- Fixed body of a car belt tensioner. Datum: engine pad (z = 0) and bolt axis; angles anticlockwise from the right, seen from the front.
- Engine: flat pad, 80 mm across; 10.5 mm locating hole 24 mm out at 180°.
- Pivot: 15.08 mm stub, 24 mm shoulder at z = 10.
- Spring: 7 mm wire on 33 mm radius, underside at z = 6. Its hook (10.5 mm inside radius) is centred 19 mm out at 45°; 36.5 N m.
- Damper shoe: foot 40 mm wide, radius 19.5 to 31.4, on z = 4 at -65°.
- Idler: bearing 17 x 40 x 12, 72.5 mm out at -14.5°, rear face z = 69; M10 bolt; 800 N at z = 75.
- Arm's finger: radius 43.3 to 50.5, from z = 38.5 up; stop its faces at 222° and 281°.
- Arm inside the cup: its bushing's 33 mm flange turns in grease on z = 10. Its skirt, radius 27, reaches down to z = 6.7 and sweeps from 192° anticlockwise to 22°. To wind the spring, the arm is held 6 mm farther out and turned past its stop.
- Seal: foot 1.8 mm wide on 40.45 mm radius, in a rim at z = 39.5.
- Hot, wet engine bay; 100,000 a year.

The part joins a deep cup, an offset idler and two stops, so I make it as one die casting in aluminium A380.

- The cup's wall is 3.5 mm at the rim. The outrigger is cored from the rear to keep its walls even.
- Only the mounting face, pivot socket and idler boss are machined. The face is relieved by 0.3 mm between radius 17 and 31, so it bears near the bolt and at the rim. A cast 10 mm pin locates it.
- The idler's boss has a 16.97 mm seat and ends 0.5 mm short of the inner ring's front, so the bolt clamps the ring. At its foot it carries 800 N × 24 mm, about 15 MPa.
- Two keys stand 40.6 mm apart, which leaves the shoe 0.3 mm a side to swell.
- A rib fills the spring's hook and takes its force.
- The seal's groove is 1.5 mm wide and grips the foot.

The part in CadQuery (millimetres):

```python
"""Base."""

from math import cos, radians, sin, tan
import cadquery as cq

ARM_ANGLE = 227
IDLER_REACH, IDLER_ANGLE = 72.5, -14.5
BELT_Z = 75
TRAVEL = 40  # clockwise to the load stop
DRAFT, CORE_DRAFT, WALL, ROOT_R = 1.5, 2, 3.5, 0.8  # of the die castings
BEARING_BORE = 17
BEARING_W = 12
SEAT_D, BOSS_D, BOSS_CORE_D = BEARING_BORE - 0.03, 24, 15
THREAD_D = 10
THREAD_LENGTH = 18
SHOULDER_Z = BELT_Z - BEARING_W / 2
BOSS_TOP = SHOULDER_Z + BEARING_W - 0.5  # short of the ring, so that the bolt clamps it
CUP_R, CUP_TOP, BASE_PARTING = 42.2, 39.5, 12
BAND_R, BAND_H, BAND_FROM, BAND_TO = 43.8, 3, 77, 196
OUTRIGGER_TOP, OUTRIGGER_R, OUTRIGGER_FROM, OUTRIGGER_TO = 50, 43, -48, 11.5
COLLAR_R, COLLAR_FROM, COLLAR_TO = 45.3, -70, 20  # thickens the cup where the outrigger joins it
CUP_BORE_R, FLOOR_Z, LEDGE_R, LEDGE_Z = 38.7, 4, 31.8, 6  # the spring stands on the ledge
GLAND_R, GLAND_W, GLAND_H = 40.45, 1.5, 2  # the seal's groove
SOCKET_D, SOCKET_R, SOCKET_TOP = 15, 16.5, 10  # the pivot's seat
WELL_R, WELL_W, WELL_H = 13.3, 2.2, 5  # cores the socket out and holds grease
PAD_R, RIM_PAD_R, REAR_R, RELIEF = 17, 31, 36.5, 0.3  # mounting face
PIN_D, PIN_LENGTH, PIN_AT = 10, 6, (-24, 0)  # locating pin
END_R = 14.5  # round end of outrigger and arm
ARM_PARTING = 44.5
SHOULDER_R = 46
HUB_R = 17
SKIRT_R = 27
FINGER_FROM = 35
FINGER_ARC = 19
FINGER_R = 50.5
STOP_W = 9.5
LOAD_STOP_R, STOP_TOP = 48.5, ARM_PARTING - 0.5
WIRE_D = 7
COIL_R = 33
HOOK_R = 14
HOOK_BEND = 70
REAR_HOOK = 45
SPRING_Z = LEDGE_Z + WIRE_D / 2
SHOE_W, SHOE_R, FOOT_R, KEY_W = 40, 31.2, 19.5, 4
KEY_PLAY = 0.3
KERB_PLAY = 0.6
KERB_ARC = 60
BEARS_AT = 180 - HOOK_BEND  # the coil bears inward this many degrees from the rear hook
SHOE_ANGLE = REAR_HOOK - BEARS_AT


def polar(r, angle):
    return cq.Vector(r * cos(radians(angle)), r * sin(radians(angle)), 0)


def lean(height, angle=DRAFT):
    return height * tan(radians(angle))


IDLER_AT = polar(IDLER_REACH, IDLER_ANGLE)


def rounded(outline, radius, *points):
    """The outline with fillets at the corners nearest to these points."""
    corners = [min(outline.Vertices(), key=lambda v: (v.Center() - p).Length) for p in points]
    return outline.fillet2D(radius, corners)


def section(points, rounds=()):
    """A half section through (r, z) points; rounds pairs a radius with the numbers of its corners."""
    points = [cq.Vector(r, 0, z) for r, z in points]
    outline = cq.Wire.makePolygon(points, close=True)
    for radius, corners in rounds:
        outline = rounded(outline, radius, *(points[k] for k in corners))
    return cq.Workplane("XZ").add(outline).toPending()


def prism(outline, height, taper=0):
    """An extrusion of the outline, which narrows upward by the taper."""
    return cq.Workplane("XY").add(outline).toPending().extrude(height, taper=taper)


def block(length, width, radius, height):
    """A drafted block with round corners, centred on the z axis."""
    plan = cq.Sketch().rect(length, width).vertices().fillet(radius)
    return cq.Workplane("XY").placeSketch(plan).extrude(height, taper=1)


def placed(body, angle, z=0):
    """The body turned about the z axis and lifted."""
    return body.rotate((0, 0, 0), (0, 0, 1), angle).translate((0, 0, z))


def level(body, z):
    """The edges that lie at this height."""
    return body.edges().filter(lambda e: all(abs(e.positionAt(t).z - z) < 0.01 for t in (0, 0.5, 1)))


def tangent(point, centre, radius, side):
    """Where a line from the point touches the circle; side is 1 for anticlockwise of it, seen from the centre."""
    way = point - centre
    along = radius / way.Length
    return centre + (way * along + cq.Vector(-way.y, way.x, 0) * side * (1 - along**2) ** 0.5) * along


def nose(right, left, centre, radius):
    """Edges from the right point round a circle to the left one."""
    a, b = tangent(right, centre, radius, 1), tangent(left, centre, radius, -1)
    return (
        cq.Workplane("XY")
        .moveTo(right.x, right.y)
        .lineTo(a.x, a.y)
        .threePointArc(centre + centre.normalized() * radius, b)
        .lineTo(left.x, left.y)
    )


def boss(foot):
    """Bearing boss: a column, a shoulder for the inner ring and a chamfered seat."""
    r, seat = BOSS_D / 2, SEAT_D / 2
    return section([(0, foot), (r + 1.3, foot), (r + lean(SHOULDER_Z - foot), foot + 1), (r, SHOULDER_Z), (seat, SHOULDER_Z),
                    (seat, BOSS_TOP - 0.5), (seat - 0.5, BOSS_TOP), (0, BOSS_TOP)]).revolve()


def boss_hole(start):
    """The boss's thread, and the cored hole behind it."""
    r, core, end = THREAD_D / 2, BOSS_CORE_D / 2, BOSS_TOP - THREAD_LENGTH
    return section([(0, start), (core + lean(end - start, CORE_DRAFT), start), (core, end - 1), (r, end),
                    (r, BOSS_TOP - 0.4), (r + 0.4, BOSS_TOP), (0, BOSS_TOP)]).revolve()


def sector(inner, outer, start, arc):
    """A piece of a ring, anticlockwise from the start angle."""
    a, b, c, d = polar(inner, start), polar(outer, start), polar(outer, start + arc), polar(inner, start + arc)
    return (
        cq.Workplane("XY")
        .moveTo(a.x, a.y)
        .lineTo(b.x, b.y)
        .threePointArc(polar(outer, start + arc / 2), c)
        .lineTo(d.x, d.y)
        .threePointArc(polar(inner, start + arc / 2), a)
        .close()
    )


def hook_seat(thickness, height, wire_at, clear_r=SOCKET_D):
    """The rib inside a hook of the spring, which bends anticlockwise from the x axis."""
    centre, inside = polar(COIL_R - HOOK_R, -HOOK_BEND), HOOK_R - WIRE_D / 2 + lean(wire_at, 1)
    ring = cq.Workplane("XY").circle(SKIRT_R - 0.5).circle(clear_r).extrude(1)
    side = cq.Workplane("XY", origin=(centre.x + inside - thickness, -COIL_R, 0)).box(COIL_R, COIL_R, 1, centered=False)
    plan = (
        cq.Workplane("XY", origin=(centre.x, 0, 0))
        .slot2D(2 * (inside - centre.y), 2 * inside, 90)
        .extrude(1)
        .intersect(side)
        .intersect(ring)
        .faces("<Z")
        .wires()
        .val()
    )
    plan = plan.fillet2D(0.8, [v for v in plan.Vertices() if abs(v.Y - centre.y) > 0.1])
    return placed(prism(plan, height, 1), HOOK_BEND)


def stop_block(angle, side, radius):
    """Its face lies at this angle; side is 1 for a block that stands anticlockwise of it."""
    at = (radius - 5, side * (STOP_W / 2 - lean(ARM_PARTING - BASE_PARTING, 1)), 0)
    return placed(block(11, STOP_W, 1, STOP_TOP - BASE_PARTING).translate(at), angle, BASE_PARTING)


def shoe_keys():
    """One at each end of the shoe's foot, with a lead-in. The kerb inside the foot keeps the shoe upright while the arm is held out."""
    height = LEDGE_Z - FLOOR_Z
    keys = sector(SOCKET_R - 1, FOOT_R - KERB_PLAY, -KERB_ARC / 2, KERB_ARC).extrude(height, taper=1)
    for side in (-1, 1):
        at = (FOOT_R - 2, side * (SHOE_W + KEY_W + 2 * KEY_PLAY) / 2, 0)
        keys = keys.union(block(17, KEY_W, ROOT_R, height).translate(at))
    return level(keys, height).chamfer(0.4)


def groove(r, width, depth, top):
    """A cast ring groove with this width at its mouth."""
    mouth, floor = width / 2, width / 2 - lean(depth, 3)
    return section([(r - mouth, top), (r - floor, top - depth), (r + floor, top - depth), (r + mouth, top)], [(0.5, [1, 2])]).revolve()


slope, load_stop = lean(CUP_TOP - BASE_PARTING, 1), ARM_ANGLE + FINGER_FROM - TRAVEL

# Outrigger for the idler
right, left = polar(SHOULDER_R + 0.5, OUTRIGGER_FROM), polar(SHOULDER_R - 1, OUTRIGGER_TO)
plan = (
    nose(right, left, IDLER_AT, END_R)
    .lineTo(left.x * 0.7, left.y * 0.7)
    .lineTo(right.x * 0.7, right.y * 0.7)
    .close()
    .val()
)
plan = rounded(plan, 1, right, left).offset2D(lean(ARM_PARTING - BASE_PARTING, 1), "intersection")[0]
base = prism(plan, OUTRIGGER_TOP - BASE_PARTING, 1).translate((0, 0, BASE_PARTING))
base = base.union(stop_block(load_stop, -1, LOAD_STOP_R))
base = base.union(stop_block(load_stop + TRAVEL + FINGER_ARC, 1, FINGER_R))

# Collar that blends the outrigger's flanks into the cup
right, left = polar(COLLAR_R + slope, COLLAR_FROM), polar(COLLAR_R + slope, COLLAR_TO)
touch = tangent(left, cq.Vector(0, 0, 0), CUP_R, 1)
collar = (
    cq.Workplane("XY")
    .moveTo(0, 0)
    .lineTo(right.x, right.y)
    .threePointArc((right + left).normalized() * (COLLAR_R + slope), left)
    .lineTo(touch.x, touch.y)
    .close()
    .extrude(1)
    .union(prism(plan, 1))
    .faces("<Z")
    .wires()
    .val()
)
collar = rounded(collar, 12, left)
collar = rounded(collar, 5, polar(COLLAR_R + slope, OUTRIGGER_TO))
base = base.union(
    prism(collar, STOP_TOP - BASE_PARTING, 1)
    .intersect(cq.Workplane("XY").circle(COLLAR_R + 6).extrude(STOP_TOP))
    .translate((0, 0, BASE_PARTING))
)
edge = polar(COLLAR_R, OUTRIGGER_TO + 1).y
base = base.cut(
    cq.Workplane("YZ")
    .polyline([(edge, STOP_TOP), (left.y, CUP_TOP), (COLLAR_R, CUP_TOP), (COLLAR_R, STOP_TOP)])
    .close()
    .extrude(2 * COLLAR_R)
)
base = base.cut(
    section([(0, 0), (CUP_R - 1, 0), (CUP_R - 1, CUP_TOP), (OUTRIGGER_R, CUP_TOP), (OUTRIGGER_R + 0.4, OUTRIGGER_TOP), (0, OUTRIGGER_TOP)],
            [(1, [3])]).revolve()
)
base = level(base, OUTRIGGER_TOP).fillet(0.6)

# Spring cup with the pivot's socket, and the raised band that the gate is trimmed from
socket = SOCKET_D / 2
base = base.union(
    section([(socket, 0), (PAD_R, 0), (PAD_R + RELIEF, RELIEF), (RIM_PAD_R - RELIEF, RELIEF), (RIM_PAD_R, 0), (REAR_R, 0),
             (CUP_R + slope, BASE_PARTING), (CUP_R, CUP_TOP), (CUP_BORE_R, CUP_TOP), (CUP_BORE_R - lean(CUP_TOP - LEDGE_Z), LEDGE_Z),
             (LEDGE_R + 0.3, LEDGE_Z), (LEDGE_R, FLOOR_Z), (SOCKET_R + 0.3, FLOOR_Z), (SOCKET_R, SOCKET_TOP),
             (socket + 0.5, SOCKET_TOP), (socket, SOCKET_TOP - 0.5)], [(4, [9]), (0.5, [11]), (1.5, [12])]).revolve()
)
band = section([(CUP_R, BASE_PARTING), (BAND_R, BASE_PARTING), (BAND_R - 0.1, BASE_PARTING + BAND_H), (CUP_R, BASE_PARTING + 3 * BAND_H)])
base = base.union(placed(band.revolve(BAND_TO - BAND_FROM), BAND_FROM))

# The outrigger is cored out from the rear
right, left = polar(COLLAR_R - 1, OUTRIGGER_FROM + 3), polar(COLLAR_R - 1, OUTRIGGER_TO - 5)
pocket = (
    nose(right, left, IDLER_AT, END_R + 1 - WALL)
    .threePointArc((right + left).normalized() * (COLLAR_R - 1), right)
    .close()
    .val()
)
pocket = rounded(pocket, 3, right, left)
base = base.cut(prism(pocket, OUTRIGGER_TOP - WALL - BASE_PARTING, DRAFT).translate((0, 0, BASE_PARTING)))
base = level(base, OUTRIGGER_TOP - WALL).fillet(ROOT_R)
base = base.union(boss(OUTRIGGER_TOP).translate(IDLER_AT))
base = base.cut(boss_hole(OUTRIGGER_TOP - WALL).translate(IDLER_AT))

# Seat of the rear hook; the skirt passes over it while the arm is held out
base = base.union(placed(hook_seat(8, SOCKET_TOP - FLOOR_Z, SPRING_Z - FLOOR_Z), REAR_HOOK, FLOOR_Z))
base = base.union(placed(hook_seat(6.5, SPRING_Z + 2.5 - FLOOR_Z, SPRING_Z - FLOOR_Z, HUB_R + 0.3), REAR_HOOK, FLOOR_Z))
base = base.union(placed(shoe_keys(), SHOE_ANGLE, FLOOR_Z))

# Room for the gate's scar under the shoe's heel
scar = polar(SHOE_R - 1, SHOE_ANGLE)
base = base.cut(cq.Workplane("XY", origin=(scar.x, scar.y, FLOOR_Z - 0.7)).circle(3).extrude(LEDGE_Z, taper=-3))

# Grooves for the seal and round the pivot's seat
for r, width, height, top in ((GLAND_R, GLAND_W, GLAND_H, CUP_TOP), (WELL_R, WELL_W, WELL_H, SOCKET_TOP)):
    base = base.cut(groove(r, width, height, top))

# Locating pin
base = base.union(
    cq.Workplane("XY", origin=(*PIN_AT, RELIEF))
    .circle(PIN_D / 2)
    .extrude(-PIN_LENGTH - RELIEF, taper=CORE_DRAFT)
    .faces("<Z")
    .edges()
    .chamfer(0.8)
)

result = base
```
